- Purpose: a cover over a drone's blue beacon, seen from all round and above.
- Datum: the top face of the beacon's base, on the beacon's axis.
- The base has a bore 36 mm in diameter and 5.5 mm deep, with a lead-in at its mouth. Its rim is 39.6 mm across outside.
- A round lamp board, 29 mm in diameter, lies in the bore with its top 0.1 mm above the datum. Two screw heads rise 1.5 mm above the datum.
- The cover must keep rain out and come off without tools.
- Loads: airflow and handling only. Air up to 45 °C, with heat from the lamps.
- Make 100 each year.

Light must pass in every direction, so the dome is printed in translucent blue resin. Nylon powder would give an opaque part. A half sphere of 19 mm radius stands on a 6 mm straight wall, 2.2 mm thick above its foot.

Removal without tools rules out screws. A spigot 4.8 mm deep enters the base and carries a 32 × 2 mm O-ring, which both seals and holds. The groove leaves 1.6 mm for the 2 mm cord, a 20% squeeze. Behind the groove 1.2 mm of wall remains.

That sets the spigot's bore at 30.4 mm, 0.7 mm clear of the lamp board all round. Inside, a 45° cone widens the bore to the dome's 33.6 mm, so there is no flat ledge to support while printing. The spigot has 0.3 mm of play all round, which leaves the ring to centre the dome.

The part in OpenSCAD (millimetres):

```openscad
// Dome.

$fn = 96;

PRINT_PLAY = 0.3;
DOME_R = 19;
DOME_RISE = 6;
DOME_SEAT_R = 18;
DOME_SPIGOT = 4.8;
DOME_GROOVE = [2.7, 1.6];

spigot = DOME_SEAT_R - PRINT_PLAY;
root = DOME_SEAT_R - DOME_GROOVE[1];
inside = DOME_R - 2.2;
bore = root - 1.2;
upper = (DOME_GROOVE[0] - DOME_SPIGOT) / 2;
lower = -(DOME_GROOVE[0] + DOME_SPIGOT) / 2;

// Quarter arc about the dome's centre, from the rim up to the axis
function quarter(r) = let (n = $fn / 4)
    [for (i = [0 : n]) [r * cos(90 * i / n), DOME_RISE + r * sin(90 * i / n)]];

function reversed(points) = [for (i = [len(points) - 1 : -1 : 0]) points[i]];

module dome() {
    rotate_extrude()
        polygon(concat(
            [
                [inside, inside - bore], [bore, 0], [bore, -DOME_SPIGOT],
                [spigot - 0.3, -DOME_SPIGOT], [spigot, lower],
                [root, lower], [root, upper], [spigot, upper],
                [spigot, 0], [DOME_R, 0]
            ],
            quarter(DOME_R),
            reversed(quarter(inside))
        ));
}

dome();
```
